The ends of a rail track for a 25 t cart, and of the cross rails beside it, need a foot that ties an end stop to the concrete. One foot has to serve both kinds of stop.

Datum: the edge facing the track, on the foot's centreline.
- Buffer stop: an upright plate 240 wide and 20 thick stands on the datum edge. A 20 mm gusset behind it reaches 210 back. The cart pushes with up to 19 kN, 145 above the slab, away from the track.
- Cross rail stop: a block 60 wide stands from 35 to 135 behind the datum edge and takes 12 kN, 75 above the slab. Its round fittings are up to 64 wide.
- The top face lies 20 above the slab.
- The site sets M20 anchors, and a socket must reach their nuts.
- Indoors, dusty floor.
- 144 a year.

The buffer stop governs: 19 kN × 145 mm = 2.8 kN m tries to tip the foot over its rear edge.

I make it a flat S355 plate, 240 × 240 × 20, laser cut with its holes and then welded to the stop. The width matches the upright plate, and the length leaves 30 mm behind the gusset.

Four 22 mm holes give M20 anchors 2 mm of play. They stand 85 mm either side of the centreline, which clears both the gusset and the 60 mm block. The rows lie 84 and 204 mm from the front edge. The front row therefore pulls on a 156 mm lever: 2.8 kN m / 0.156 m is 18 kN, or 9 kN an anchor, with the rear row ignored. The corners are rounded to 10 mm.

The model, in build123d:

```python
"""Stop base."""

from build123d import *

STOP_BASE = 240
HEAVY = 20
BOTH = (-1, 1)
CUT = Mode.SUBTRACT


def four(pitch, centre=(0, 0)):
    return [(centre[0] + s * pitch[0] / 2, centre[1] + e * pitch[1] / 2) for e in BOTH for s in BOTH]


def rect(x0, x1, y0, y1, radius=0, mode=Mode.ADD):
    with Locations(((x0 + x1) / 2, (y0 + y1) / 2)):
        if radius:
            RectangleRounded(abs(x1 - x0), abs(y1 - y0), radius, mode=mode)
        else:
            Rectangle(abs(x1 - x0), abs(y1 - y0), mode=mode)


def rounds(d, points, mode=CUT):
    with Locations(*points):
        Circle(d / 2, mode=mode)


with BuildPart() as piece:
    with BuildSketch():
        rect(-STOP_BASE / 2, STOP_BASE / 2, 0, STOP_BASE, 10)
        rounds(22, four((STOP_BASE - 70, STOP_BASE / 2), (0, STOP_BASE * 0.6)))  # for the site's anchors M20
    extrude(amount=HEAVY)

result = piece.part
```
